Between a flat acrylic back panel, 220 x 505 mm, and a removable glass plate of the same width, a tall pocket of buffer must stand behind a gel 170 mm wide; this part forms the pocket's sides and floor, and is open at the top. From the panel's lower edge and centre line, buffer rises to 487 mm, and a drain bore of 4 mm has its lowest point at 67 mm, 72 mm to the left. Screws at 103 mm either side clamp the glass on with up to 1,000 N a side, against a 5 mm silicone sponge cord that seals when squeezed by 25 to 40%. The pocket may hold 400 mL at most, at a head of 4.1 kPa; 200 a year.

Pocket volume sets the thickness: at 5 mm it holds 170 x 5 x 420 = 357 mL, and at 6 mm it would pass 400. I mill the rim from clear cast acrylic and cement it to the panel.

The opening is 170 wide, and its floor lies 67 up, level with the bottom of the drain bore, so no puddle stays behind. The lower corners have 8 mm radii.

A U-shaped groove 3.5 deep takes the cord. When the glass lands on the rim the cord is squeezed from 5 to 3.5, or 30%, however hard the screws are turned. At 4.7 wide the groove grips the cord while the glass is off. It runs at 103 either side, straight under the screws, and crosses the foot at 57, with 12 mm bends that the cord can follow. Only 1.5 mm remains under the groove, but the panel behind supports it.

The model, in OpenSCAD:

```openscad
// Chamber rim.

$fn = 96;

GEL_W = 170;
COLUMN_W = 220;
COLUMN_H = 505;
RIM_T = 5;
CHAMBER_Z = 67;
SEAL_W = 4.7;
SEAL_DEPTH = 3.5;
SEAL_R = 12;
SEAL_DROP = 10;
BASIN_R = 8;
SIDE_SCREW_X = 103;
eps = 0.01;

// A centred upright area from low to top, with its two lower corners rounded.
module basin(w, low, top, r) {
    hull() {
        for (x = [-1, 1])
            translate([x * (w / 2 - r), low + r])
                circle(r);
        translate([-w / 2, low + r])
            square([w, top - low - r]);
    }
}

// A U under the side screws and across the chamber's foot.
module seal_groove() {
    low = CHAMBER_Z - SEAL_DROP;
    top = COLUMN_H + SEAL_W;
    difference() {
        basin(2 * SIDE_SCREW_X + SEAL_W, low - SEAL_W / 2, top, SEAL_R + SEAL_W / 2);
        basin(2 * SIDE_SCREW_X - SEAL_W, low + SEAL_W / 2, top + 1, SEAL_R - SEAL_W / 2);
    }
}

module rim() {
    difference() {
        linear_extrude(RIM_T)
            difference() {
                translate([-COLUMN_W / 2, 0])
                    square([COLUMN_W, COLUMN_H]);
                basin(GEL_W, CHAMBER_Z, COLUMN_H + 1, BASIN_R);
            }
        translate([0, 0, RIM_T - SEAL_DEPTH])
            linear_extrude(SEAL_DEPTH + eps)
                seal_groove();
    }
}

rim();
```
